A robot's 10 kg battery hangs under its chassis plate and slides out sideways. This part is the trough that holds it, open at both ends. Datum: the plate's underside at the robot's centre; y runs along the trough.
- The plate has M6 threads at x = ±112, y = ±95 and ±215.
- The battery is 179 wide, 410 long and 94 high. With runners and leads it needs 190 mm of width and 124 mm of height below the plate.
- The lower runners are fixed by M4 screws from above at x = ±80, y = −187, −17 and 153.
- Steel end plates are welded on. They lean outward by 10 degrees; their inner faces are at y = ±254 at the datum and ±232 at 128 mm below it. A flange on one reaches 10 mm inward within the top 10 mm.
- Wheels turn beyond x = ±125. Stay within 135 mm below the plate.
- A kerb strike triples the battery's weight to about 300 N.
- 100 a year.

The trough needs a floor, two walls and two flanges, which one sheet gives with four bends. I use 2 mm DC01 steel because the end plates are welded to it; the whole bay is then powder coated.

The hat section is 196 mm wide and 128 mm deep, so 192 x 126 mm is free inside. Flanges 23 mm wide take eight M6 screws and end at x = ±121, clear of the wheels.

The runners' screws stand only 18 mm from the walls' outer faces, so the 300 N goes almost straight up the walls and hardly bends the floor. Six 5.4 mm holes take M4 clinch nuts, since 2 mm of sheet holds too little thread.

Both ends are cut at the end plates' 10 degrees, so the weld has hardly any gap to fill. Their top 10 mm is notched back by 15 mm for the flange. Both ends are alike, which keeps the blank's outline symmetrical.

The model, in build123d:

```python
"""Bay tub. The origin is on the floor's underside; the ends are notched for the flange on one end plate."""

import math
from build123d import *

def cos(degrees):
    return math.cos(math.radians(degrees))


def tan(degrees):
    return math.tan(math.radians(degrees))


def grid(xs, ys):
    return [(x, y) for x in xs for y in ys]


def both(*sizes):
    return sorted(side * size for size in sizes for side in (-1, 1))


CLINCH_HOLE = {4: 5.4, 5: 6.4}
CLEAR = {3: 3.4, 4: 4.5, 5: 5.5, 6: 6.6, 8: 9}  # ISO 273 medium
SHELL_Y = 270
SHEET_T = 2
CHASSIS_Z = 224
BAY_X, BAY_Z, BAY_FLANGE = 98, 96, 23
BAY_SCREWS = grid(both(112), both(95, 215))
DOOR_Y, DOOR_Z, DOOR_LEAN = 233, 75, 10  # a door lies outside one end plate: y and height over the ground of its outer face's foot; door and end plates lean outward
DOOR_LIP = 15
DOOR_GAP = 1
FRAME_BACK = 2 * SHEET_T + DOOR_GAP
RUNNER_X = 94
RUNNER_Y = -17
RUNNER_SCREW = 14
RUNNER_SCREWS = [-170, 0, 170]


def folded(plane, middle, thickness, inside=SHEET_T):
    """The section of a bent sheet along its middle line, with this inside radius."""
    with BuildSketch(plane) as section:
        with BuildLine():
            FilletPolyline(*middle, radius=inside + thickness / 2)
        trace(line_width=thickness)
    return section.sketch.clean()


def outline(points, radius=0, plane=Plane.XY):
    with BuildSketch(plane) as shape:
        with BuildLine():
            Polyline(*points, close=True)
        make_face()
        if radius:
            fillet(shape.vertices(), radius)
    return shape.sketch


def mirrored(half):
    return half + [(-x, y) for x, y in reversed(half)]


def holes(places, diameter, z=0):
    with Locations(*[(x, y, z) for x, y in places]):
        Hole(diameter / 2)


RUNNER_SPOTS = grid(both(RUNNER_X - RUNNER_SCREW), [RUNNER_Y + y for y in RUNNER_SCREWS])
BAY_H = CHASSIS_Z - BAY_Z


def tub_end(height):
    """Where the tub meets a leaning end plate, at this height over its underside."""
    return DOOR_Y + (BAY_Z + height - DOOR_Z) * tan(DOOR_LEAN) - FRAME_BACK / cos(DOOR_LEAN)


wall, half, notch = BAY_X - SHEET_T / 2, SHEET_T / 2, BAY_H - 10
side = [(BAY_X + BAY_FLANGE, BAY_H - half), (wall, BAY_H - half), (wall, half)]
end = [(tub_end(0), 0), (tub_end(0), 5), (tub_end(8), 8), (tub_end(notch), notch), (tub_end(notch) - DOOR_LIP, notch), (tub_end(notch) - DOOR_LIP, BAY_H)]
with BuildPart() as tub:
    extrude(folded(Plane.XZ, mirrored(side), SHEET_T), SHELL_Y, both=True)
    extrude(outline(mirrored(end), plane=Plane.YZ), BAY_X + BAY_FLANGE, both=True, mode=Mode.INTERSECT)
    holes(BAY_SCREWS, CLEAR[6])
    holes(RUNNER_SPOTS, CLINCH_HOLE[4])

result = tub.part
```
